Cables from two moving legs enter a sheet-metal duct that stands on a flat base. Something near its mouth must hold them, so that the swinging loops outside don't drag on the connectors within. The duct is 62 mm wide and 60 high inside, with 2 mm radii in its upper corners. Six round cables lie on the base, in pairs to each side of the middle: 8 mm ones at 6 mm, 6 mm ones at 16 and 4 mm ones at 24. Their jackets must not be cut or crushed. Dry indoor air; 120 a year.

A soft block that fills the duct can press all six cables at once, without clamps or screws. I cut it from 10 mm NBR sheet, 62 mm wide with 2 mm upper corners to match the duct. It is 60.6 mm high, so the duct squeezes it by 0.6 mm onto the base when it is screwed down.

Six notches open downwards, and the block drops over cables that are already laid. Each is 0.85 of its cable's diameter wide: 6.8, 5.1 and 3.4 mm. The rubber then grips the sides along 10 mm without a sharp edge. The notches are half a millimetre deeper than the cables, which gives the squeezed jackets room to rise. A flat outline needs no mould, and glue holds the block in the duct.

CAD program (CadQuery, mm):

```python
"""Cable grip: x from the middle of the duct, y up from the base, z along the cables."""

import cadquery as cq

SHEET = 2
BEND_R = 2
DUCT_W = 66
DUCT_H = 62
LEG_CABLES = {"motor": (8, 6), "encoder": (6, 16), "limits": (4, 24)}  # diameter, and lane beside the middle of the duct
GRIP_T = 10
GRIP_SQUEEZE = 0.6
GRIP_NOTCH = 0.85


grip = (
    cq.Workplane("XY")
    .box(DUCT_W - 2 * SHEET, DUCT_H - SHEET + GRIP_SQUEEZE, GRIP_T, centered=(True, False, False))
    .edges("|Z and >Y")
    .fillet(BEND_R)
)
for d, lane in LEG_CABLES.values():
    notches = (
        cq.Workplane("XY")
        .pushPoints([(-lane, 0), (lane, 0)])
        .slot2D(2 * d + 1, GRIP_NOTCH * d, 90)
        .extrude(GRIP_T)
    )
    grip = grip.cut(notches)

result = grip
```
